The base of a child's tabletop robot has a white panel on its right flank, in a body of another colour. Please design it; 30,000 a year.

Datum: display centre, X across (right side negative), Y up, Z forward; mm.
- The flank's half width and depth behind Z 0 are 62 and 85 at Y −108, 52 and 77 at Y −78, and 46 and 57 at Y −58. The head's dome begins above.
- A screw well, 5.5 across with its mouth widened to 7.2, runs along Z at (−51.8, −91.1). A 4.9 screw head must pass.
- The sole passes Y −113.7 at Z 0 and rises 12° toward the rear. A port recess in the back, at Y −83.5, reaches X −21.6.
- The ABS shell offers a 1.7 high slot at (−53.4, −96.8), open behind its wall at Z −16, and 2.6 holes at (−36, −78) and (−25, −66), with inner faces at Z −50.5 and −51.5.

The panel may stand 3 proud. Colour must not scratch off, and a child may pull an edge with 90 N.

White right through cannot scratch off, so the panel is a separate moulding in white ABS. It is 1.6 mm thick with a 0.1 mm gap to the flank, and its front, lower and rear outer edges are rounded to 0.9 mm to give fingernails little hold. Left square, the rear edge, at X −22.5, would offer them a step 1.7 mm high.

At the front a tab, 1.3 × 1.8 mm in section, reaches 3 mm forward behind the shell's wall. The rear is held by two 2.4 mm pegs, moulded straight along Z and staked over inside to heads 4 mm across and 1 mm high. One peg alone bears 90 N at 90 / 4.5 mm² = 20 MPa. The tab alone, with the load halfway along its reach, is bent at 90 × 1.5 / (1.3 × 1.8² / 6) = 192 MPa, where ABS bears about 45, and would snap off when the front edge is firmly gripped. The lower edge lies 17 mm or more from the nearest peg. A pull there bends the panel, over a width of 30 mm, at 90 × 17 / (30 × 1.6² / 6) = 120 MPa, which would break it too. So a band of solvent cement, 6 mm wide, also joins panel and shell along the whole front, lower and rear edges. The cement is thickened with dissolved ABS, to fill the 0.1 mm gap, and is brushed on the shell before the panel slides on and its pegs are staked. Over the 15 mm that a finger grips, and with the pull at the band's edge, the cement bears 4 × 90 / (6 × 15) = 4 MPa, which a solvent weld in ABS holds. Under the screw well only 3 mm is free for the band, which bears 8 MPa there; a 90 N pull at that spot must be tried on the first mouldings.

Round the screw well the panel carries a plug that lines the well's mouth in white. Its oval opening is 5.1 mm across at the narrowest, only 0.1 mm a side round the screw head.

The part in CadQuery (millimetres):

```python
"""Right haunch."""

import math
from functools import cache
from itertools import accumulate
import cadquery as cq

LEAN = 12
FLOOR_Y = -113.7
DRAFT = 0.6
FIT = 0.1
SEAM = [(0, -87), (25, -85), (52, -78.5), (79, -63.5), (96.5, -45.5), (108, -22), (112, 3), (110, 22), (103, 42), (92, 58.5), (80, 66), (60, 69.8), (30, 72.6), (0, 73.5)]
DOME = [(0, 112, 73.5, -87, 0), (9.5, 109.6, 71.3, -85.7, 0.05), (18.6, 105.7, 68.3, -83, 0.15), (27.2, 100.5, 64.7, -78.9, 0.3), (35.3, 94.2, 60.6, -73.2, 0.45),
        (42.5, 86.9, 56.1, -66.1, 0.6), (48.8, 78.7, 51.2, -57.7, 0.75), (53.9, 69.5, 45.8, -48.2, 0.88), (57.7, 59.5, 40, -38, 0.96), (60.3, 48.9, 34, -27.5, 1),
        (61.9, 37.9, 27.8, -17, 1), (62.7, 26.5, 21.4, -6.5, 1), (63, 15, 15, 3, 1)]
BASE = [(-118, 63.5, 84), (-108, 62, 84.6), (-98, 59.3, 84.2), (-88, 55.8, 82), (-78, 52.2, 76.8), (-68, 49, 68.3), (-58, 46, 56.8), (-48, 43, 42)]
PLAN = [(1.003, -0.14), (1, 0), (0.993, 0.14), (0.976, 0.28), (0.943, 0.42), (0.888, 0.56), (0.803, 0.69), (0.68, 0.81), (0.53, 0.9), (0.36, 0.96), (0.18, 0.992), (0, 1)]
HAUNCH_T, HAUNCH_EDGE_R, HAUNCH_LIFT = 1.7, 0.9, 5.5
HAUNCH_EDGE = [(-50, -48), (-62.7, -44.6), (-73.6, -37.8), (-80.6, -30.5), (-87.7, -21.2), (-94, -13)]
TOE_Z, TOE_R, TOE_ANGLE = -11.7, 4.4, 48
HAUNCH_BACK_X = 22.5
TAB_X, TAB_Y, TAB_Z, TAB_T, TAB_HOOK, TAB_REACH = 53.4, -96.8, -16, 1.3, 1.8, 3  # hooks the toe behind the shell's wall
EYE, EYE_Z = (5.1, 6), -38  # the oval opening over the screw well, across and high, where it is narrowest
LINER_D, LINER_Z, LINER_TILT = 7, -42.4, (40, -59)  # the opening's floor ends on a slant
LAND_AT, LAND, LAND_ANGLE = (-91.1, -45.9), (8.2, 2.75), 81  # a land in place of the feather edge at the opening's front
PEGS = [(36, -78, -50.5), (25, -66, -51.5)]  # X, Y, Z of the seat
PEG_D = 2.4
PEG_HEAD_D = 4
PEG_HEAD_H = 1
WELLS = [(94.5, 37), (51.8, -91.1)]
WELL_D = 5.5
FAR = 100
COS, TAN = (f(math.radians(LEAN)) for f in (math.cos, math.tan))


def post(x, y, d, tip, root):
    """A drafted round boss or pin, d across at its tip."""
    grow = abs(root - tip) * math.tan(math.radians(DRAFT))
    return cq.Solid.makeCone(d / 2, d / 2 + grow, abs(root - tip), cq.Vector(x, y, tip), cq.Vector(0, 0, root - tip))


def whole(half):
    return half + [(-x, y) for x, y in half[-2:0:-1]]


KNOTS = [0, *accumulate(math.dist(a, b) for a, b in zip(whole(SEAM), whole(SEAM)[1:] + SEAM[:1]))]


def loop(half, z=0):
    return cq.Edge.makeSpline([cq.Vector(x, y, z) for x, y in whole(half)], periodic=True, parameters=KNOTS)


def inset(half, by):
    curve = loop(half)
    ways = [curve.tangentAt(knot, mode="parameter") for knot in KNOTS[:len(half)]]
    return [(x - by * way.y if x else 0, y + by * way.x) for (x, y), way in zip(half, ways)]


def dome_section(half, top, bottom, share):
    _, wide, high, low, _ = DOME[0]
    units = [(x / wide, (2 * y - high - low) / (high - low)) for x, y in SEAM]
    pulls = [1 - share + share / math.hypot(u, v) for u, v in units]
    return [(u * k * half, (top + bottom) / 2 + v * k * (top - bottom) / 2) for (u, v), k in zip(units, pulls)]


def dome(wall=0):
    """The back of the head, or the room that lies one wall inside it."""
    sections = []
    for i, (depth, *row) in enumerate(DOME):
        a, b = DOME[max(i - 1, 0)], DOME[min(i + 1, len(DOME) - 1)]
        slope = math.atan2((a[1] - b[1]) / 2 + (a[2] - b[2] - a[3] + b[3]) / 4, b[0] - a[0])
        edge = loop(inset(dome_section(*row), wall * math.cos(slope)), wall * math.sin(slope) - depth)
        sections.append(cq.Wire.assembleEdges([edge]))
    return cq.Solid.makeLoft(sections)


def base_rows(grow):
    rows = []
    for i, (y, half, depth) in enumerate(BASE):
        a, b = BASE[max(i - 1, 0)], BASE[min(i + 1, len(BASE) - 1)]
        rows.append((y, half + grow * math.hypot(1, (b[1] - a[1]) / (b[0] - a[0])), depth + grow * math.hypot(1, (b[2] - a[2]) / (b[0] - a[0]))))
    return rows


@cache
def rump(grow=0):
    """The back of the base, before the floor cuts it."""
    sections = []
    for y, half, depth in base_rows(grow):
        points = [cq.Vector(u * half, y, -v * depth) for u, v in PLAN + [(-u, v) for u, v in PLAN[-2::-1]]]
        curve = cq.Edge.makeSpline(points, parameters=list(range(len(points))))
        sections.append(cq.Wire.assembleEdges([curve, cq.Edge.makeLine(points[-1], points[0])]))
    return cq.Solid.makeLoft(sections)


def liner():
    """The plug on the left haunch's inside that lines the mouth of the screw well."""
    slant = (
        cq.Location(cq.Vector(*WELLS[1], LINER_Z))
        * cq.Location(cq.Vector(0, 0, 0), cq.Vector(1, 0, 0), LINER_TILT[0])
        * cq.Location(cq.Vector(0, 0, 0), cq.Vector(0, 1, 0), LINER_TILT[1])
    )
    above = cq.Workplane(cq.Plane(slant)).rect(2 * FAR, 2 * FAR).extrude(FAR)
    return cq.Workplane(obj=post(*WELLS[1], LINER_D, TAB_Z, -FAR)).cut(above)


def tab_rib(front):
    """The rib under the left haunch's toe."""
    length = FAR / 2
    grow = length * math.tan(math.radians(DRAFT))
    return (
        cq.Workplane("XY", origin=(TAB_X + 5, TAB_Y, front - length))
        .rect(10 + 2 * grow, TAB_T + 2 * grow)
        .extrude(length, taper=DRAFT)
    )


def on_hem(z, above=0):
    return FLOOR_Y + (HAUNCH_LIFT + above) / COS - z * TAN, z


def on_toe(angle):
    """A point of the toe's arc, at that angle from its top toward the front."""
    y, z = on_hem(TOE_Z, TOE_R)
    return y + TOE_R * math.cos(math.radians(angle)), z + TOE_R * math.sin(math.radians(angle))


def haunch_profile():
    """The haunch as seen from the side, drawn out across the base."""
    (y0, z0), (y1, z1) = HAUNCH_EDGE[:2]
    toe = math.radians(TOE_ANGLE)
    return (
        cq.Workplane("YZ", origin=(HAUNCH_BACK_X, 0, 0))
        .moveTo(y0, z0)
        .spline(
            [*HAUNCH_EDGE[1:], on_toe(TOE_ANGLE)],
            tangents=[(y1 - y0, z1 - z0), (-math.sin(toe), math.cos(toe))],
            includeCurrent=True,
        )
        .threePointArc(on_toe(90), on_toe(180 + LEAN))
        .lineTo(*on_hem(-FAR))
        .lineTo(y0, -FAR)
        .close()
        .extrude(FAR)
    )


def haunch_panel():
    return (
        haunch_profile()
        .intersect(rump(HAUNCH_T))
        .faces("%BSPLINE")
        .edges()
        .fillet(HAUNCH_EDGE_R)  # all round, against fingernails
        .cut(rump(FIT))  # solvent cement fills this gap along the edges
        .cut(dome(-0.8))
    )


def make_left_haunch():
    """The left panel with its tab and pegs, the pegs' ends staked over."""
    hook = cq.Workplane("XY", origin=(TAB_X + TAB_HOOK, TAB_Y, TAB_Z)).box(FAR, FAR, FAR, centered=(False, True, False))
    pegs = tab_rib(TAB_Z + TAB_REACH).cut(hook).union(liner())
    for x, y, z in PEGS:
        pegs = pegs.union(cq.Workplane(obj=post(x, y, PEG_D, z, -FAR)))
    pegs = pegs.intersect(rump(HAUNCH_T / 2))

    low, high = ((EYE_Z - z) * math.tan(math.radians(DRAFT)) for z in (-FAR, TAB_Z))
    eye = (
        cq.Workplane("XY", origin=(*WELLS[1], -FAR))
        .ellipse(EYE[0] / 2 + low, EYE[1] / 2 + low)
        .workplane(offset=TAB_Z + FAR)
        .ellipse(EYE[0] / 2 + high, EYE[1] / 2 + high)
        .loft()
    )
    land = (
        cq.Workplane("YZ", origin=(WELLS[1][0], *LAND_AT))
        .ellipse(*LAND, rotation_angle=LAND_ANGLE)
        .extrude(WELL_D)
    )
    panel = haunch_panel().union(pegs).cut(eye).cut(land)
    for peg in PEGS:
        panel = panel.union(cq.Workplane("XY", origin=peg).circle(PEG_HEAD_D / 2).extrude(PEG_HEAD_H))
    return panel


result = make_left_haunch().mirror("YZ")
```
